- Holds a round battery cell down in a robot that is shipped by parcel.
- Datum: the cell's axis, which lies level.
- Cell: 18.4 mm across, 69 mm long, 36 g. It rests in cradles, and a foam pad under it pushes it up against this part.
- Two bosses, one on each side, 14.5 mm from the axis and 6.3 mm off the middle of the cell's length; their tops lie 3.2 mm below the axis. Each has a 2 mm pilot for a 2.6 x 8 mm thread-forming screw, whose head is 4.9 mm across.
- Shock: 100 g in any direction, so up to 35 N upward.
- The cell's sleeve is thin and must not be cut or dented.
- The cell is changed only in service. 200,000 a year.

The strap is an arch that follows the cell, with an inner radius of 9.2 mm. It lies round the whole upper half, but its near edge takes all of an upward shock, since the cell's middle lies 6.3 mm from the strap's middle and the arch bears only up to 5.6 mm from it at the crown. The cell tips over that edge and presses on the cradle 22 mm behind it with 35 x 0.7 / 22 = 1 N, so the edge takes 36 N; a drop test must show that the sleeve stands it. The arch's inner edges are rounded by 0.5 mm, since sharp ones would lie where the mould's halves meet, and flash there could cut the sleeve. The halves meet on the rounds instead, 0.5 mm clear of the sleeve at the crown and 0.2 mm at the legs. The foam takes up differences in the cell's size.

It is moulded in ABS, 1.6 mm thick and 14 mm wide at its foot. Below the cell's widest point the inner faces open by 0.3 mm on each side, so that the strap leaves the mould and slips over the cell.

Each side carries half of the 36 N, but 5.6 mm off the line of the screws. In the legs that is 18 / (1.6 x 13.5) + 18 x 5.6 / (1.6 x 13.5² / 6) = 3 MPa. The ears bend more: the screw stands 3.4 mm outside the arch's foot, which gives 18 x 3.4 / (14 x 1.6² / 6) = 10 MPa. The load's offset also twists them, with a shear of 18 x 5.6 / (0.31 x 14 x 1.6²) = 9.1 MPa. Together that is √(10² + 3 x 9.1²) = 19 MPa, about half of the 40 MPa or so at which ABS yields.

The ears rest flat on the bosses, with 2.9 mm holes, and the screw heads clear the arch.

The part in CadQuery (millimetres):

```python
"""Cell strap.

The cell's axis runs along Y at the height CELL_Z; the origin lies below the strap's middle, on the ground under the robot.
"""

import math
import cadquery as cq

WALL = 1.6
SHUT_OFF = 4  # lean of faces where the halves of a mould meet
LEAD_IN = 0.3
SCREW_HOLE = 2.9
EAR_D = 7
BOSS_TOP = 15  # height of the bosses' tops
CELL_D = 18.4
CELL_Z = 18.2
STRAP_W = 14
STRAP_SCREW = 14.5
STRAP_ROUND = 0.5  # keeps the arch's edges, and flash on them, off the cell's sleeve


def polar(radius, degrees, centre=(0, 0)):
    return centre[0] + radius * math.cos(math.radians(degrees)), centre[1] + radius * math.sin(math.radians(degrees))


def strap_arch(grow):
    r = CELL_D / 2 + grow
    shoulder = polar(r, 5, (0, CELL_Z))
    foot = shoulder[0] + (shoulder[1] - BOSS_TOP) * math.tan(math.radians(5))  # the legs run on smoothly from the arch, so that one round follows both
    return (
        cq.Workplane("XZ")
        .workplane(offset=-STRAP_W)
        .moveTo(-shoulder[0], shoulder[1])
        .lineTo(-foot, BOSS_TOP)
        .lineTo(foot, BOSS_TOP)
        .lineTo(*shoulder)
        .threePointArc((0, CELL_Z + r), (-shoulder[0], shoulder[1]))
        .close()
        .extrude(2 * STRAP_W)
    )


def on_inner_end(edge):
    at = edge.positionAt(0.5)
    return abs(at.y) > 1 and math.hypot(at.x, at.z - CELL_Z) < (CELL_D + WALL) / 2


ears = (
    cq.Workplane("XY", origin=(0, 0, BOSS_TOP))
    .rect(2 * STRAP_SCREW + EAR_D, STRAP_W + 2)
    .extrude(WALL)
)
outline = cq.Sketch().rect(2 * STRAP_SCREW + EAR_D - 0.2, STRAP_W).vertices().fillet(3).reset()
envelope = (
    cq.Workplane("XY", origin=(0, 0, BOSS_TOP))
    .placeSketch(outline)
    .extrude(CELL_Z + CELL_D - BOSS_TOP, taper=SHUT_OFF)
)

strap = strap_arch(WALL).union(ears).intersect(envelope).cut(strap_arch(0))

# Round the inner edges at both ends of the arch
strap = strap.edges().filter(on_inner_end).fillet(STRAP_ROUND)

# Screw holes with a lead-in at the mouth
strap = (
    strap.copyWorkplane(cq.Workplane("XY", origin=(0, 0, BOSS_TOP + WALL)))
    .pushPoints([(STRAP_SCREW, 0), (-STRAP_SCREW, 0)])
    .cskHole(SCREW_HOLE, SCREW_HOLE + 2 * LEAD_IN, 90)
)

result = strap
```
